This is the ring that a strap or chain hook pulls on, hinged on top of a trailer lashing anchor.

Work from the hinge axis. A fixed steel saddle, 60 mm long along the axis, arches over it: inside radius 10 mm about the axis, outer face 18 mm above. The flat plate below is 12 mm under the axis and reaches 32 mm to each side. The saddle is fitted over the ring afterwards, so the ring may be closed. It must turn freely, lie down to both sides, and not slide far along the saddle.

Hooks are up to 50 mm wide and 25 mm thick, and the tightest throat is 20 mm. They pull with 24 kN, straight up or leaning up to 45 degrees along the axis. It must not break below 53 kN. Weather and road salt all year; 20,000 a year.

A closed loop has no joint to open, so I forge it in one piece: a half circle, two straight sides and a straight hinge bar.

The bar is 16 mm thick, which enters the 20 mm throat and leaves 2 mm under the saddle for the rough forged skin and paint. With the hook on one point of the crown, bending is about 0.26 x 24,000 x 44.5 / 402 = 690 MPa, as the hinge bar holds the sides apart. A pull leaning 45 degrees is harder on the inside of one corner: about 0.24 x 24,000 x 44.5 / 402, times 1.8 for the tight curve, = 1,150 MPa. That calls for 42CrMo4, quenched and tempered to 42 HRC, which yields near 1,200. At 14 mm that corner would see about 1,500.

The opening is 73 x 57 mm, with 47 mm clear above the saddle for the hook. The hinge bar is straight for 61 mm between corners of 14 mm centre-line radius, so the saddle's 60 mm keeps it from sliding.

The round section parts through its middle in the die and needs little extra draft. It is powder coated. Leaning pulls need testing.

CAD program (OpenSCAD, mm):

```openscad
// D-ring. The hinge axis is the Y axis, and up from the plate is -X.

$fn = 96;

RING_BAR = 16;
RING_OPEN_W = 73;
RING_OPEN_H = 57;
RING_CORNER_R = 14;  // on the centre line; the straight bar between the corners is longer than the saddle

half = (RING_OPEN_W + RING_BAR) / 2;
side = RING_OPEN_H + RING_BAR - half;

eps = 0.01;  // overlap of the straight bars with the bends

module bend(r, angle, segments = $fn) {
    rotate_extrude(angle = angle, $fn = segments)
        translate([r, 0])
            circle(d = RING_BAR, $fn = 96);
}

module ring() {
    // hinge bar
    rotate([90, 0, 0])
        cylinder(d = RING_BAR, h = 2 * (half - RING_CORNER_R + eps), center = true);

    // corners and sides
    for (m = [0, 1])
        mirror([0, m, 0]) {
            translate([-RING_CORNER_R, half - RING_CORNER_R, 0])
                bend(RING_CORNER_R, 90);
            translate([-side - eps, half, 0])
                rotate([0, 90, 0])
                    cylinder(d = RING_BAR, h = side - RING_CORNER_R + 2 * eps);
        }

    // bow
    translate([-side, 0, 0])
        rotate([0, 0, 90])
            bend(half, 180, segments = 144);
}

ring();
```
